Inside a camera cabin, an electric actuator slides a white calibration strip back and forth. This part anchors the actuator's rear eye to the cabin's frame.

- It stands on an aluminium box tube 50 mm wide, wall 5, with outer corners of 10 mm radius. The tube runs square to the actuator.
- The eye's centre lies 58 mm above the tube's top and 4 mm off the tube's middle, toward the wall.
- The eye turns on a 6 mm shoulder screw with an M5 thread 9.5 mm long. The part's near face is 10 mm from the actuator's axis.
- The actuator pushes and pulls with up to 250 N, level and across the tube.
- Warm air from lamps, some dust; stray reflections are unwelcome.
- Four a year.

The force is small but acts 58 mm up: 250 N × 58 mm = 14.5 N·m at the foot. The foot can be 30 mm long at most, because only that much of the 50 mm tube is flat between its rounded corners. With a thickness of 10 mm the stress there is 14.5 N·m / 1,500 mm³, about 10 MPa. That is low enough even for 6061-T6 softened by welding.

The same 10 mm gives the M5 thread its full 9.5 mm, so the shoulder screw needs no nut.

The head is rounded by 11 mm about the hole. Since the eye stands 4 mm off the tube's middle, the foot reaches 19 mm to one side of the hole and 11 mm to the other, and one edge slopes to meet it. The plate is laser-cut, drilled and tapped, then welded on and painted matt black with the frame.

The part in OpenSCAD (millimetres):

```openscad
// Ledger lug.

$fn = 96;

LEDGER_Z = 770;
ACTUATOR_Z = 828;
ACTUATOR_LUG_T = 10;

// A lug whose hole is at the origin and whose foot lies at -height, with a heel toward -x.
module lug(height, bore, radius, heel) {
    difference() {
        union() {
            circle(r = radius);
            polygon([[-radius, 0], [-heel, -height], [radius, -height], [radius, 0]]);
        }
        circle(d = bore);
    }
}

linear_extrude(height = ACTUATOR_LUG_T, center = true)
    lug(ACTUATOR_Z - LEDGER_Z, 5, 11, 19);
```
